This is the sealed hull of a tethered sewer crawler. Datum: the centre of the middle axle; x left, y rearward, z up.

- Axles at y = −160, 0 and 160, z = 0, each side, in bearings of 28 x 7 mm. Gears 44 mm over their tips sit on them, and every 40 mm between them on 10 mm pins.
- Flat covers close the gears; between them the tyres leave 142 mm for the hull.
- Inside: two 42 mm motors lengthwise at x = ±22, z = 0, and an 84 mm wide circuit board above them.
- The lowered camera carrier sinks into the front. Its lamp pod is 68 mm wide, spans y = −201 to −149 and reaches down to z = −20.
- The tether socket has a 24 mm pilot in the tail at z = 17 and pulls 2,000 N.
- A sonde cover sits on the tail at x = −34, z = −24, on two M4 screws 40 mm apart; its wires need a 7 mm hole.
- The crawler is lowered by an arm on two lugs, 48 mm wide and 4 mm thick. They are let into the sides at y = −32, from z = 41 up, on two M5 screws each, and carry 820 N together.
- The elevator's lower links, at x = ±44 to ±48, come to rest on the hull at z = 45.
- Four M4 screws through the side walls hold the motors' 10 mm bulkhead at y = 66 to 76. Four M3 screws hold a power board in the front of the bay, at x = ±24.85, y = −124 and −96.
- Sewage, 5 m of water. The crawler needs weight for grip.
- 150 a year, without dies.

Weight is welcome and dies are ruled out, so the hull is sand-cast in brass, milled all over and nickel-plated. Cut from solid, 423 x 136 x 100 mm would start as a 49 kg block.

The two motors span 86 mm, so the bay is 88 mm wide. That leaves 24 mm side walls. Each holds a gear chamber 15 mm deep, with 9 mm behind it for the 7 mm bearing seats. The chamber's 24 mm end radius clears the gear tips by 2 mm.

A 4 mm shelf at z = 23 lies 2 mm above the motors and carries the board. The bay opens above and below, so that drives and electronics go in separately; the top face has an O-ring groove.

The nose is scooped out 76 mm wide, down to z = −21, for the pod. The tail wall is 14 mm thick, which gives the tether socket's pilot its depth and its screw holes 9 mm of thread.

CAD program (CadQuery, mm):

```python
"""Body."""

import math
import cadquery as cq

BACK = (0, 1, 0)
UP = (0, 0, 1)
DOWN = (0, 0, -1)
SIDES = (1, -1)
PITCH = {1.6: 0.35, 2: 0.4, 2.5: 0.45, 3: 0.5, 4: 0.7, 5: 0.8, 6: 1, 8: 1.25}
CLEAR = {1.6: 1.8, 2: 2.4, 2.5: 2.9, 3: 3.4, 4: 4.5, 5: 5.5, 6: 6.6, 8: 9}
SUNK_HEAD = 2.24  # ISO 10642, times the thread
PRESS = 0.02
JOURNAL = 0.01
LEAD_IN = 0.5
GROOVE = {2: (2.7, 1.55), 1.5: (2, 1.15), 1: (1.6, 0.75)}  # cord: width, depth
WHEELBASE = 320
BODY_HALF, NOSE, TAIL, BODY_TOP, BODY_BOTTOM = 68, -201, 222, 59, -41
NOSE_CHAMFER, BODY_EDGE = 6, 2
SCOOP_HALF, SCOOP_FLOOR, STEP_Y, STEP_Z, SCOOP_BACK = 38, -21, -146, 12, -103
LEDGE_HALF, LEDGE_Z, LEDGE_BACK, LEDGE_CHAMFER, LEDGE_EDGE_END, RAMP_R = 58, 45, -118, 7, -124, 9
NOSE_HOLES = [(-187 + 31 * k, 51) for k in range(3)]
BAY_HALF, BAY_FRONT, BAY_BACK, BAY_R, SUMP_FRONT, SUMP_TOP = 44, -86, 208, 10, -138, 1
SHELF_Y, SHELF_Z = (-74, -12), (23, 27)  # carries the drive board
CHAMBER_X = 53
CHAMBER_R = 24
COVER_SCREWS = [(y, z) for y in (-184, -120, -40, 40, 120, 184) for z in (-35, 35)]
SEAL_LAND = 3.5
LID_SCREWS_Y = (-94, -62, -4, 52, 106, 160, 216)
LID_SIDE_SCREWS = [(s * 54, y) for s in SIDES for y in LID_SCREWS_Y]
LID_END_SCREWS = [(s * x, y) for x, y in ((18, LID_SCREWS_Y[0]), (40, LID_SCREWS_Y[-1])) for s in SIDES]  # between the side rows, at the lid's front and rear edges
LID_SCREWS = LID_SIDE_SCREWS + LID_END_SCREWS
BELLY_SCREWS = [(s * 56, y) for s in SIDES for y in (-145, -93, -52, 10, 61, 108, 163, 215)] + [(0, -146), (0, 216)]
AXLES_Y = (-WHEELBASE / 2, 0, WHEELBASE / 2)
GEAR_M = 2
GEAR_TEETH = 20
GEAR_STEP = GEAR_M * GEAR_TEETH
IDLERS_Y = tuple(y + k * GEAR_STEP for y in AXLES_Y[:2] for k in (1, 2, 3))
INNER_X = 46
IDLER_PIN_D = 10
IDLER_HOLE_L = 10.5
BULKHEAD_Y = 66
BULKHEAD_T = 10
BULKHEAD_SCREW_Z = 17.5
BEARINGS = {"6904": (20, 37, 9), "6902": (15, 28, 7), "7903": (17, 30, 7), "6804": (20, 32, 7), "6803": (17, 26, 5), "6802": (15, 24, 5), "MR128": (8, 12, 3.5)}
TETHER_Z = 17
TETHER_PILOT_D = 24
TETHER_BOLT_R = 19
SONDE_X = -34
SONDE_Z = -24
SONDE_SCREW_R = 20
SONDE_WIRE_R = 7.5
SONDE_WIRE_D = 7
BAIL_AT = (-32, 71)
PLATE_T = 4
LUG_HALF = 24
LUG_FOOT = -30
LUG_SCREWS = [(-14, -21), (14, -21)]
DRIVE_BOARD_Y = -43
DRIVE_BOARD_HOLES = [(s * 38, y) for s in SIDES for y in (-26.5, 26.5)]
POWER_BOARD_Y = -110
POWER_BOARD_HOLES = [(s * 24.85, y) for s in SIDES for y in (-14, 14)]


def polar(r, angle, *rest):
    return (r * math.cos(math.radians(angle)), r * math.sin(math.radians(angle)), *rest)


def bolt_circle(r, count, z, start=0):
    return [polar(r, start + 360 * k / count, z) for k in range(count)]


def cone(part, points, way, r, tip_r, depth):
    """Conical holes into a face that looks along way."""
    inward = cq.Vector(*way) * -1
    cones = [cq.Solid.makeCone(r, tip_r, depth, cq.Vector(*p), inward) for p in points]
    return part.cut(cq.Workplane().newObject(cones))


def drill(part, points, way, d, depth):
    """Holes into a face that looks along way."""
    inward = cq.Vector(*way) * -1
    holes = [cq.Solid.makeCylinder(d / 2, depth, cq.Vector(*p), inward) for p in points]
    return part.cut(cq.Workplane().newObject(holes))


def tap(part, points, way, d, depth, blind=True):
    """Tapped holes; in a blind one the tap drill goes two pitches further."""
    part = drill(part, points, way, d, depth)
    if blind:
        part = drill(part, points, way, round(d - PITCH[d] + 0.001, 2 if d < 3 else 1), depth + 2 * PITCH[d])
    return part


def cone_mouth(part, points, way, d, depth):
    return cone(part, points, way, d / 2, d / 2 - depth, depth)


def countersink(part, points, way, d, depth):
    part = drill(part, points, way, CLEAR[d], depth)
    return cone_mouth(part, points, way, SUNK_HEAD * d, (SUNK_HEAD - 1) * d / 2)


def seat(part, points, way, d, depth):
    """A fitting bore with its lead-in."""
    part = drill(part, points, way, d, depth)
    return cone_mouth(part, points, way, d + 2 * LEAD_IN, 1.5 * LEAD_IN)


def rounded(w, h, r):
    """A rectangle with corners of radius r."""
    return cq.Sketch().rect(w, h).vertices().fillet(r).reset()


def bay(half, y, z, r):
    """A block on the centre line, between two y and two z."""
    return (
        cq.Workplane("XY", origin=(0, sum(y) / 2, z[0]))
        .placeSketch(rounded(2 * half, y[1] - y[0], r))
        .extrude(z[1] - z[0])
    )


def seal_groove(plane, path, cord):
    """The groove of an O-ring that lies along a rounded rectangle (width, height, radius)."""
    (w, h, r), (wide, deep) = path, GROOVE[cord]
    outer = plane.placeSketch(rounded(w + wide, h + wide, r + wide / 2)).extrude(-deep)
    inner = plane.placeSketch(rounded(w - wide, h - wide, r - wide / 2)).extrude(-deep)
    return outer.cut(inner)


LID_SEAL = (2 * (BAY_HALF + SEAL_LAND), BAY_BACK - BAY_FRONT + 2 * SEAL_LAND, BAY_R + SEAL_LAND)
LID_SEAL_AT = (0, (BAY_FRONT + BAY_BACK) / 2)
TETHER_SCREWS = [(x, TETHER_Z + z) for x, z, _ in bolt_circle(TETHER_BOLT_R, 4, 0, 45)]
BULKHEAD_SCREWS = [(BULKHEAD_Y + BULKHEAD_T / 2, s * BULKHEAD_SCREW_Z) for s in SIDES]
SONDE_SCREWS = [(SONDE_X + s * SONDE_SCREW_R, SONDE_Z) for s in SIDES]
SONDE_WIRE_X = SONDE_X + SONDE_WIRE_R

body = (
    cq.Workplane("XY", origin=(0, (NOSE + TAIL) / 2, BODY_BOTTOM))
    .rect(2 * BODY_HALF, TAIL - NOSE)
    .extrude(BODY_TOP - BODY_BOTTOM)
    .edges("|Z")
    .chamfer(NOSE_CHAMFER)
    .faces(">Z")
    .edges()
    .chamfer(BODY_EDGE)
)

# the nose takes the lower pod, the carrier and the links when the elevator is down
body = (
    body.cut(bay(SCOOP_HALF, (NOSE - 20, STEP_Y), (SCOOP_FLOOR, BODY_TOP), BAY_R))
    .cut(bay(SCOOP_HALF, (NOSE - 20, SCOOP_BACK), (STEP_Z, BODY_TOP), BAY_R))
    .cut(bay(LEDGE_HALF, (NOSE - 20, LEDGE_BACK), (LEDGE_Z, BODY_TOP), BAY_R))
)
mouth = cq.selectors.BoxSelector(
    (-SCOOP_HALF - 0.1, NOSE - 0.1, BODY_BOTTOM + 1), (SCOOP_HALF + 0.1, NOSE + 0.1, BODY_TOP)
)
body = body.edges(mouth).chamfer(BODY_EDGE)

# the ledges slope up to the deck
ramp = rounded(2 * LEDGE_HALF, 40, RAMP_R).faces().val().moved(cq.Location(cq.Vector(0, LEDGE_BACK - 20, LEDGE_Z)))
body = body.cut(cq.Workplane(obj=cq.Solid.extrudeLinear(ramp, cq.Vector(0, BODY_TOP - LEDGE_Z, BODY_TOP - LEDGE_Z))))

brow, low = NOSE + LEDGE_CHAMFER, LEDGE_Z - 2 * LEDGE_CHAMFER  # and fall away in front
waste = [(NOSE - LEDGE_CHAMFER, low), (brow, LEDGE_Z), (brow, BODY_TOP), (brow + 20, BODY_TOP), (brow + 20, BODY_TOP + 20), (NOSE - 20, BODY_TOP + 20), (NOSE - 20, low)]
body = body.cut(
    cq.Workplane("YZ")
    .placeSketch(cq.Sketch().polygon(waste + waste[:1]).vertices().fillet(5.2).reset())
    .extrude(BODY_HALF, both=True)
)

# the mouth's chamfer runs on along the ledges
body = body.cut(
    cq.Workplane("XY", origin=(0, NOSE, LEDGE_Z - BODY_EDGE))
    .placeSketch(rounded(2 * SCOOP_HALF, 2 * (LEDGE_EDGE_END - NOSE), 3))
    .extrude(BODY_EDGE, taper=-45)
)

# motor bay from below, board bay from above, a shelf between them
body = (
    body.cut(bay(BAY_HALF, (SUMP_FRONT, BAY_BACK), (BODY_BOTTOM, SUMP_TOP), BAY_R))
    .cut(bay(BAY_HALF, (BAY_FRONT, BAY_BACK), (SUMP_TOP, SHELF_Z[0]), BAY_R))
    .cut(bay(BAY_HALF, (BAY_FRONT, BAY_BACK), (SHELF_Z[1], BODY_TOP), BAY_R))
    .cut(bay(BAY_HALF, (SHELF_Y[1], BAY_BACK), SHELF_Z, BAY_R))
    .cut(bay(BAY_HALF - BAY_R, (BAY_FRONT, SHELF_Y[0]), SHELF_Z, 5.5))
    .cut(seal_groove(cq.Workplane("XY", origin=(*LID_SEAL_AT, BODY_TOP)), LID_SEAL, 2))
)
body = tap(body, [(x, y, BODY_TOP) for x, y in LID_SCREWS], UP, 4, 10)
body = tap(body, [(x, DRIVE_BOARD_Y + y, SHELF_Z[1]) for x, y in DRIVE_BOARD_HOLES], UP, 3, SHELF_Z[1] - SHELF_Z[0], blind=False)
body = tap(body, [(x, y, BODY_BOTTOM) for x, y in BELLY_SCREWS], DOWN, 4, 10)
body = tap(body, [(x, POWER_BOARD_Y + y, SUMP_TOP) for x, y in POWER_BOARD_HOLES], DOWN, 3, 6)

for s in SIDES:  # gear chambers
    way, wall = (s, 0, 0), s * CHAMBER_X
    body = body.cut(
        cq.Workplane("YZ", origin=(wall, 0, 0))
        .slot2D(WHEELBASE + 2 * CHAMBER_R, 2 * CHAMBER_R)
        .extrude(s * (BODY_HALF - CHAMBER_X))
    )
    body = seat(body, [(wall, y, 0) for y in AXLES_Y], way, BEARINGS["6902"][1] + JOURNAL, CHAMBER_X - INNER_X)
    body = drill(body, [(s * INNER_X, y, 0) for y in AXLES_Y], way, 26, INNER_X - BAY_HALF)
    body = seat(body, [(wall, y, 0) for y in IDLERS_Y], way, IDLER_PIN_D - PRESS, IDLER_HOLE_L)
    # the drill's point, over the sump
    body = cone(body, [(wall - s * IDLER_HOLE_L, y, 0) for y in IDLERS_Y[:2]], way, IDLER_PIN_D / 2 - PRESS, 0, 0.3 * IDLER_PIN_D)
    body = countersink(body, [(wall, y, z) for y, z in BULKHEAD_SCREWS], way, 4, CHAMBER_X - BAY_HALF)
    body = tap(body, [(s * BODY_HALF, y, z) for y, z in COVER_SCREWS], way, 5, 10)
    body = tap(body, [(s * BODY_HALF, y, z) for y, z in NOSE_HOLES], way, 4, BODY_HALF - LEDGE_HALF, blind=False)
    body = body.cut(
        cq.Workplane("YZ", origin=(s * BODY_HALF, *BAIL_AT))
        .placeSketch(rounded(2 * LUG_HALF + 0.6, -2 * LUG_FOOT + 0.6, 3.2))
        .extrude(-s * PLATE_T)
    )
    body = tap(body, [(s * (BODY_HALF - PLATE_T), BAIL_AT[0] + y, BAIL_AT[1] + z) for y, z in LUG_SCREWS], way, 5, 10)

body = seat(body, [(0, TAIL, TETHER_Z)], BACK, TETHER_PILOT_D, TAIL - BAY_BACK)
body = tap(body, [(x, TAIL, z) for x, z in TETHER_SCREWS + SONDE_SCREWS], BACK, 4, 9)
body = drill(body, [(SONDE_WIRE_X, TAIL, SONDE_Z)], BACK, SONDE_WIRE_D, TAIL - BAY_BACK)

result = body
```
